One pin is to serve eleven places in the mechanism of a manual vacuum valve: four linkage pivots, six wheel axles and one stop across a pair of links. With 400 valves a year that makes 4,400 pins.

- Every place has 8 mm holes through a stack 18.4 mm long. Parts must turn freely on the pin, with a few tenths of a millimetre of end play.
- Linkage stacks: a 6 mm middle part between two 6 mm outer ones, with 0.2 mm gaps. The middle part pulls or pushes with up to 2 kN.
- Wheel stacks: a 10.7 mm ear, a 0.2 mm gap and a 7.5 mm hub. The wheel's 0.9 kN acts 3.2 mm outside the ear.
- Room past the stack: at the wheel's end a recess 14 mm wide and 2 mm deep; at the other end 5 mm.
- The pin must not work loose in 20,000 cycles, yet come out at overhaul.
- It runs at 1e-9 mbar without grease and is baked at 150 °C.

Since all the stacks are 18.4 mm long, a single pin with 18.8 mm between head and clip fits everywhere and leaves 0.4 mm of end play.

The shank is 7.97 mm, 0.03 mm under the holes. The heaviest bending is in the linkage: 2 kN × 12.4 mm/4 = 6.2 N·m on 49.7 mm³, or 125 MPa. A wheel gives 0.9 kN × 3.2 mm = 2.9 N·m at the ear's face, which is less. Strength is therefore ample, and wear decides the material. I turn the pin from 17-4PH, age and grind it, and add a 2 µm DLC film, because bare stainless steel would gall in dry holes.

The head is 11 mm across and 1.5 mm thick, so it sinks into the wheel's recess. At the other end a 6 mm groove takes a standard E-clip, which comes off at overhaul. The groove lies beyond the stack, where the pin carries no bending. A 1.25 mm tail backs the clip.

The part in CadQuery (millimetres):

```python
"""Pivot pin. With the groove for an E-clip DIN 6799."""

import cadquery as cq

PLAY = 0.05
SIDE_PLAY = 0.2
PIN_PLAY = 0.03
LINK_T = 6
PIN_D, PIN_HEAD, PIN_HEAD_T, PIN_TAIL = 8, 11, 1.5, 1.25
CLIP_GROOVE = 6
CLIP_T = 0.7
SLOT_W = LINK_T + 2 * SIDE_PLAY
STACK = SLOT_W + 2 * LINK_T
GRIP = STACK + 2 * SIDE_PLAY

groove = GRIP + CLIP_T + PLAY
pin = (
    cq.Workplane("XY")
    .workplane(offset=-PIN_HEAD_T)
    .circle(PIN_HEAD / 2)
    .extrude(PIN_HEAD_T)
    .faces(">Z")
    .workplane()
    .circle((PIN_D - PIN_PLAY) / 2)
    .extrude(GRIP)
    .faces(">Z")
    .workplane()
    .circle(CLIP_GROOVE / 2)
    .extrude(groove - GRIP)
    .faces(">Z")
    .workplane()
    .circle((PIN_D - PIN_PLAY) / 2)
    .extrude(PIN_TAIL)
)

result = pin
```
